- A small cable chain hangs straight down beside the vertical column of a gantry; this part holds its upper end.
- Datum: the column's left flank (distances outward) and its back face (depths forward).
- Column: slot for M5 nuts along the flank, centred at depth 23.
- Chain: 26 mm wide and 10 thick, centred 18 mm out, with its front face at depth 10.5. Two M3 bolts go through that face, 16 mm apart along the column.
- A carriage runs up and down past this point. It sweeps everything deeper than 32.5 mm, and a bracket on it passes 40 mm out. Two screw heads under it reach back to depth 30.8, between 14 and 21 mm out.
- Load: chain and lead, about 2 N, shaken as the column starts and stops.
- One per machine, 100 a year, indoors.

The chain's bolted face looks forward and the column's slot looks sideways, so a plain angle joins them with one bend. The load of about 2 N asks for little, and 1.5 mm steel sheet is ample. Laser cutting and bending suit 100 a year, and zinc plating protects the cut edges.

One leg lies on the flank from depth 10.5 to 31, which leaves 1.5 mm to the passing carriage; the carriage's screw heads pass 13 mm farther out than this leg. Two M5 screws, 30 mm apart in the slot, keep the angle from turning. The other leg stands out 31 mm in front of the chain, as far as the chain's outer edge, and clears the passing bracket by 9 mm. It has two 3.4 mm holes, 18 mm out and 16 mm apart. The length of 50 mm leaves 10 mm from each M5 hole's centre to the end.

The part in build123d (millimetres):

```python
"""Chain anchor. The angle from which the column's chain hangs by its end link; y = 0 is the column's left flank, with outward along -y; z = 0 is its back."""

from build123d import *

GROOVE_Z = 23
CHAIN_Y = 18
HANGER_T = 1.5
HANGER_WALL = 10.5
HANGER_FOOT = 31
ANCHOR_LENGTH = 50
ANCHOR_WIDTH = 31
ANCHOR_SCREWS = 30
ANCHOR_BOLTS = 16
CLEARANCE = {3: 3.4, 4: 4.5, 5: 5.5, 6: 6.6, 8: 9}
Y = Vector(0, 1, 0)
BELOW = (Align.CENTER, Align.CENTER, Align.MAX)
CUT = Mode.SUBTRACT


def outline(points):
    """A sketch through (x, y) or (x, y, corner radius)."""
    with BuildSketch() as sketch:
        Polygon(*(p[:2] for p in points), align=None)
        for x, y, radius in (p for p in points if len(p) == 3):
            fillet(sketch.vertices().sort_by_distance((x, y, 0))[0], radius)
    return sketch.sketch


def facing(normal, points):
    return Locations(*(Plane(origin=p, z_dir=normal).location for p in points))


def level(z, points):
    return Locations(*((x, y, z) for x, y in points))


def across(size):
    return -size / 2, size / 2


def drill(d, depth):
    Cylinder(d / 2, depth, align=BELOW, mode=CUT)


t, front = HANGER_T, HANGER_WALL + HANGER_T
with BuildPart() as anchor:
    section = [(0, HANGER_FOOT), (0, HANGER_WALL, 2 * t), (-ANCHOR_WIDTH, HANGER_WALL), (-ANCHOR_WIDTH, front), (-t, front, t), (-t, HANGER_FOOT)]
    extrude(Plane.YZ * outline(section), ANCHOR_LENGTH / 2, both=True)
    with facing(Y, [(x, 0, GROOVE_Z) for x in across(ANCHOR_SCREWS)]):
        drill(CLEARANCE[5], t)
    with level(front, [(x, -CHAIN_Y) for x in across(ANCHOR_BOLTS)]):
        drill(CLEARANCE[3], t)

result = anchor.part
```
